- Turning table of a welding positioner: fixtures bolt on top, and 400 A of welding current leaves through a 26 mm brush pressed underneath at radius 210.
- Fixtures: six M16 on a 512 circle, first at -11°.
- Underneath lies an insulating disc, 180 diameter, with an 80 by 4 spigot.
- Twelve M10 screws come from above: six on a 116 circle at ±13°, six on a 160 circle at ±24°, about 0, 120 and 240°. Each sits in an insulating cup, 22.8 across with a 12.8 shank. Cup, washer, head and cap stack to 15.8 and may not stand above the top.
- Three insulated pins, 15.9 diameter, stand 14 above the disc on a 136 circle at 60, 180 and 300°.
- A 10 mm setting pin enters from below at radius 180, 192°.
- Load: 200 kg, centred 300 off and 300 up; 2,500 N m peak torque.
- 200 a year, in spatter.

Current and fixtures both want flat, bare metal, so this is S235 plate, left bright and oiled. It is laser-cut and then faced on both sides, because raw plate is bowed and its scale insulates.

A diameter of 550 leaves 11 mm of steel outside the M16 threads. The thickness of 21 follows from the screws: counterbores 23 wide and 16 deep hide the whole stack and leave a 5 mm floor under each cup. The 13 mm holes below keep the insulated shanks clear of steel.

The 80 mm recess is 5 deep, so the disc's face seats before its spigot does. Three 16 mm pockets, 14.5 deep, take the pins. At the peak each carries 2,500 / (3 × 0.068) = 12 kN, about 55 MPa over 14 mm.

The brush runs between radius 197 and 223. The setting hole ends at 185 and the M16 holes begin at 248, so its track is unbroken.

The part in CadQuery (millimetres):

```python
"""Faceplate."""

import math
import cadquery as cq

TABLE_POSE = -32
LEAD_IN = 1
PILOT_D = 80
PILOT_DEPTH = 5
OUTPUT_GROUP = [(58, 13), (80, 24)]  # radius and half angle of the two pairs in each group of screws
ZERO_D = 10
ZERO_DEPTH = 10
TURN_ZERO_R = 180
TURN_ZERO_AT = 160
TABLE_D = 550
TABLE_T = 21
FIXTURE_PCD, FIXTURE_M, FIXTURE_AT = 512, 16, -11
TABLE_CBORE_D, TABLE_CBORE, TABLE_HOLE_D = 23, 16, 13
TABLE_DOWEL_PCD = 136
DOWEL_BUSH_D = 16
DOWEL_POCKET = 14.5


def polar(radius, angle):
    return radius * math.cos(math.radians(angle)), radius * math.sin(math.radians(angle))


def circle_of(pcd, count, start=0):
    return [polar(pcd / 2, start + 360 * i / count) for i in range(count)]


OUTPUT_HOLES = [polar(r, group + s * a) for group in (0, 120, 240) for r, a in OUTPUT_GROUP for s in (-1, 1)]
TABLE_DOWELS = circle_of(TABLE_DOWEL_PCD, 3, 60)
FIXTURE_HOLES = circle_of(FIXTURE_PCD, 6, FIXTURE_AT)
TABLE_ZERO = polar(TURN_ZERO_R, TURN_ZERO_AT - TABLE_POSE)

pilot = cq.Workplane("XY").circle(PILOT_D / 2).extrude(PILOT_DEPTH)
dowels = cq.Workplane("XY").pushPoints(TABLE_DOWELS).circle(DOWEL_BUSH_D / 2).extrude(DOWEL_POCKET)
zero = cq.Workplane("XY").pushPoints([TABLE_ZERO]).circle(ZERO_D / 2).extrude(ZERO_DEPTH)

table = (
    cq.Workplane("XY")
    .circle(TABLE_D / 2)
    .extrude(TABLE_T)
    .cut(pilot)
    .faces("<Z or >Z")
    .edges()
    .chamfer(LEAD_IN)
    .faces(">Z")
    .workplane(origin=(0, 0, TABLE_T))
    .pushPoints(OUTPUT_HOLES)
    .cboreHole(TABLE_HOLE_D, TABLE_CBORE_D, TABLE_CBORE)
    .faces(">Z")
    .workplane(origin=(0, 0, TABLE_T))
    .pushPoints(FIXTURE_HOLES)
    .cskHole(FIXTURE_M, FIXTURE_M + 2 * LEAD_IN, 90)
    .cut(dowels)
    .cut(zero)
)

result = table
```
